A stub is needed at the rear of a display animal's torso frame. It holds up the back end of the spine and carries the tail's drive.

Datum: the middle of the upright rear face of the last cross tube, which is 30 mm high. The beam is welded there and runs straight back. A 12 mm strut stands on its top, 125 mm behind the datum, and can bring down a visitor's 500 N. A 3 mm plate is welded to its underside from 50 mm behind the datum, and goes on past it to the tail's bearing.

Beside it, 100 mm behind and 53 mm to the left, a crank turns full circles at the beam's height, with a reach of 35 mm. Fixings of the tail's bearing begin 180 mm behind. We build 20 a year.

The crank's tip comes within 18 mm of the centreline, so the beam may be no more than 36 mm wide. A 30 mm square tube leaves 3 mm; a 40 mm one would be struck at every turn.

The tube is S235, 30 x 30 x 2, sawn square at both ends. Its height matches the cross tube, so the weld runs along all four sides, and its flats suit the strut above and the plate below.

At the root the strut's load gives 500 x 125 = 62.5 N m. Over a section modulus of 1,815 mm³ that is 34 MPa, against a yield of 235.

I cut it 165 mm long. That carries it 40 mm past the strut and gives the plate 115 mm of weld on each side, while the end stays 15 mm short of the bearing's fixings.

The model, in build123d:

```python
"""Tail beam."""

import math
from build123d import *

TUBE = 30
TUBE_WALL = 2
VENT = 4
TAIL_BEAM = 165
X = Vector(1, 0, 0)
Z = Vector(0, 0, 1)
size = TUBE
wall = TUBE_WALL
length = TAIL_BEAM
cuts = ((0, 0), (0, 0))
vent = False

ends = [Plane((x, 0, 0), z_dir=(1, -math.tan(math.radians(m)), -math.tan(math.radians(b)))) for x, (m, b) in zip((0, length), cuts)]
with BuildPart() as bar:
    with BuildSketch(Plane.YZ.offset(-size)):
        RectangleRounded(size, size, 2 * wall)
        RectangleRounded(size - 2 * wall, size - 2 * wall, wall, mode=Mode.SUBTRACT)
    extrude(amount=length + 2 * size)
    split(bisect_by=ends[0], keep=Keep.TOP)
    split(bisect_by=ends[1], keep=Keep.BOTTOM)
    if vent:
        with Locations(Plane((2 * size, 0, -size / 2), X, -Z)):
            Hole(VENT / 2, 2 * wall)

result = bar.part
```
